Design the anchor that ties a climbing hook's wrist to a nylon forearm socket, 150 a year. Taking the wrist's seam as z = 0 and the latch's direction as +x, it stays for good in an oval seat of 42 by 57 mm whose floor is 17 mm down, with 2 mm grooves centred 3.4, 6.8, 10.2 and 13.6 mm down; a 27.92 mm boss passes through it on the axis, and a cap's skirt comes down to the seam outside an oval of 40 by 55 mm and must not touch. Three M3 screws on a 17 mm radius at 0, 120 and 240 degrees reach 6.8 mm below the seam, four M2.5 screws at (12.4, ±14.9) and (-14.8, ±10.8) reach 5.4 mm, and together they bring in 1 kN of pull and 50 N m; weight at the end of the arm matters.

Threads, a close bore and low weight point to 6061-T6, milled from the solid and anodised. The oval is 41.4 by 56.4 mm, so 0.3 mm of epoxy surrounds it. Four grooves, 2 mm wide and 0.8 mm deep, line up with those of the seat, and the glue in them has to shear before the ring can pull out.

A 28 mm bore leaves 0.04 mm round the boss and so backs it up against the moment. All seven threads are tapped 8.5 mm deep and drilled to 11 mm. They stay blind in the 17 mm height, which keeps glue out from below.

Two 10 mm holes at y = ±21 save about 7 g, and still leave 1.4 mm of wall behind the grooves. The top edge has a 0.7 mm bevel, which brings it in to the 40 by 55 mm oval and clear of the cap's skirt.

The part in build123d (millimetres):

```python
"""Laminating ring."""

from math import cos, radians, sin
from build123d import *

BREAK = 0.3  # lead-in of bores and spigots
OVAL_W, OVAL_L, OVAL_END_R = 45, 60, 20
FACE_SCREW_R = 17
FACE_SCREW_D = 3
FACE_SCREW_ANGLES = (0, 120, 240)
LAMINATE_H, LAMINATE_INSET, LAMINATE_BORE, LAMINATE_RIM = 17, 1.8, 28, 0.7  # the rim is bevelled clear of the cap's skirt
RIB_GROOVES, RIB_PITCH, RIB_GROOVE_W, RIB_GROOVE_DEPTH = 4, 3.4, 2, 0.8
LAMINATE_TAP_DEPTH, LAMINATE_DRILL_DEPTH = 8.5, 11
LIGHTENING_D, LIGHTENING_Y = 10, 21
RING_SCREW_D = 2.5
RING_SCREW_PITCH = 0.45
FRONT_RING_SCREW, REAR_RING_SCREW = (12.4, 14.9), (-14.8, 10.8)  # the four M2.5 screws: two of each, at plus and minus y


def turned(x, y, angle):
    """A point turned counter-clockwise about the origin."""
    a = radians(angle)
    return x * cos(a) - y * sin(a), x * sin(a) + y * cos(a)


FACE_SCREWS = [turned(FACE_SCREW_R, 0, a) for a in FACE_SCREW_ANGLES]
RING_SCREWS = [(x, s * y) for x, y in (FRONT_RING_SCREW, REAR_RING_SCREW) for s in (-1, 1)]
LIGHTENINGS = [(0, s * LIGHTENING_Y) for s in (-1, 1)]


def oval(grow=0):
    """The wrist's outline of four arcs, long in y and grown all round."""
    end_y, gap = OVAL_L / 2 - OVAL_END_R, OVAL_W / 2 - OVAL_END_R
    side_x = (end_y ** 2 - gap ** 2) / (2 * gap)
    reach = (OVAL_END_R + grow) / (side_x + gap)
    x, y = side_x * reach, end_y * (1 + reach)
    with BuildSketch() as outline:
        with BuildLine():
            for s in (1, -1):
                ThreePointArc((s * x, -s * y), (s * (OVAL_W / 2 + grow), 0), (s * x, s * y))
                ThreePointArc((s * x, s * y), (0, s * (OVAL_L / 2 + grow)), (-s * x, s * y))
        make_face()
    return outline.sketch


with BuildPart() as ring:
    extrude(oval(-LAMINATE_INSET), amount=-LAMINATE_H)
    for k in range(1, RIB_GROOVES + 1):
        with BuildSketch(Plane.XY.offset(-k * RIB_PITCH)):
            add(oval())
            add(oval(-LAMINATE_INSET - RIB_GROOVE_DEPTH), mode=Mode.SUBTRACT)
        extrude(amount=RIB_GROOVE_W / 2, both=True, mode=Mode.SUBTRACT)
    chamfer(ring.edges().group_by(Axis.Z)[0], BREAK)
    chamfer(ring.edges().group_by(Axis.Z)[-1], LAMINATE_RIM)
    CounterSinkHole(LAMINATE_BORE / 2, LAMINATE_BORE / 2 + BREAK, counter_sink_angle=90)
    for places, d, pitch in ((FACE_SCREWS, FACE_SCREW_D, 0.5), (RING_SCREWS, RING_SCREW_D, RING_SCREW_PITCH)):
        with Locations(*places):
            CounterBoreHole((d - pitch) / 2, d / 2, LAMINATE_TAP_DEPTH, LAMINATE_DRILL_DEPTH)
    with Locations(*LIGHTENINGS):
        Hole(LIGHTENING_D / 2)

result = ring.part
```
